Needed: the link between a gearmotor shaft and a thin wheel disc, 100 a year.

Datum is the disc's inner face; distances run inward along the shaft.

- Shaft: 11.98 mm. A key, 4 mm wide and 12 long with round ends, lies from 1.5 to 13.5 mm and stands 1.5 mm above the shaft.
- A circlip, 12 x 1, sits in a shaft groove from 0 to 1.1 mm. It must hold the wheel both ways.
- Disc: 12 mm bore, eight 3.4 mm holes on a 34 mm circle. Its M3 screws reach 5.1 mm into us.
- The motor mount begins at 15 mm. Up to 60 mm diameter is free.

The joint carries 55 N and, when a wheel jams, 4.4 Nm either way. Play in the key would be felt at every reversal, so take it out.

Torque first: 4.4 Nm at 6.75 mm radius is 650 N on the key's side. Over its 8 mm straight length and 1.5 mm height that makes 54 MPa, which 6061-T6 carries easily. The hub is turned from bar and the keyway broached, 4 mm wide and 1.8 deep.

It is 14 mm long, which leaves 1 mm to the motor mount. The flange, 44 mm across and 6 thick, holds eight M3 threads for the disc.

A recess in the flange face, 20 mm wide and 1.1 deep, houses the circlip. Its floor stops the hub moving outward. The disc, once screwed on, stops it moving inward.

An M4 set screw in the 26 mm boss presses on the top of the key and takes up its play. The boss leaves 5.2 mm of thread above the keyway. A 0.5 mm chamfer leads the bore over the shaft.

The model, in CadQuery:

```python
"""Hub. z = 0 is the free end of the boss, toward the motor; z runs outward, and the flange meets the disc's inner face at z = 14."""

import cadquery as cq

M3 = 3
M4 = 4
LEAD_IN = 0.5
HUB_HOLES = 8
HUB_CIRCLE = 34
HUB_BORE = 12
HUB_D, HUB_FLANGE, HUB_BOSS_D, HUB_L, HUB_SET_Z = 44, 6, 26, 14, 4
KEY_W = 4
KEYWAY = 1.8
CLIP_GROOVE_W = 1.1
CLIP_ROOM_D = 20

boss = HUB_L - HUB_FLANGE
flange = (
    cq.Workplane("XY", origin=(0, 0, boss))
    .circle(HUB_D / 2)
    .extrude(HUB_FLANGE)
    .edges("%CIRCLE")
    .chamfer(LEAD_IN)
)
keyway = cq.Workplane("XY").box(HUB_BORE / 2 + KEYWAY, KEY_W, HUB_L, centered=(False, True, False))
set_screw = (
    cq.Workplane(cq.Plane(origin=(0, 0, HUB_SET_Z), xDir=(0, 0, -1), normal=(1, 0, 0)))
    .circle(M4 / 2)
    .extrude(HUB_BOSS_D)
)

hub = (
    cq.Workplane("XY")
    .circle(HUB_BOSS_D / 2)
    .extrude(boss)
    .union(flange)
    .faces(">Z")
    .workplane(origin=(0, 0, HUB_L))
    .cboreHole(HUB_BORE, CLIP_ROOM_D, CLIP_GROOVE_W)
    .faces("<Z")
    .edges()
    .chamfer(LEAD_IN)
    .cut(keyway)
    .faces(">Z")
    .workplane(origin=(0, 0, HUB_L))
    .polarArray(HUB_CIRCLE / 2, 0, 360, HUB_HOLES)
    .hole(M3)
    .cut(set_screw)
)

result = hub
```
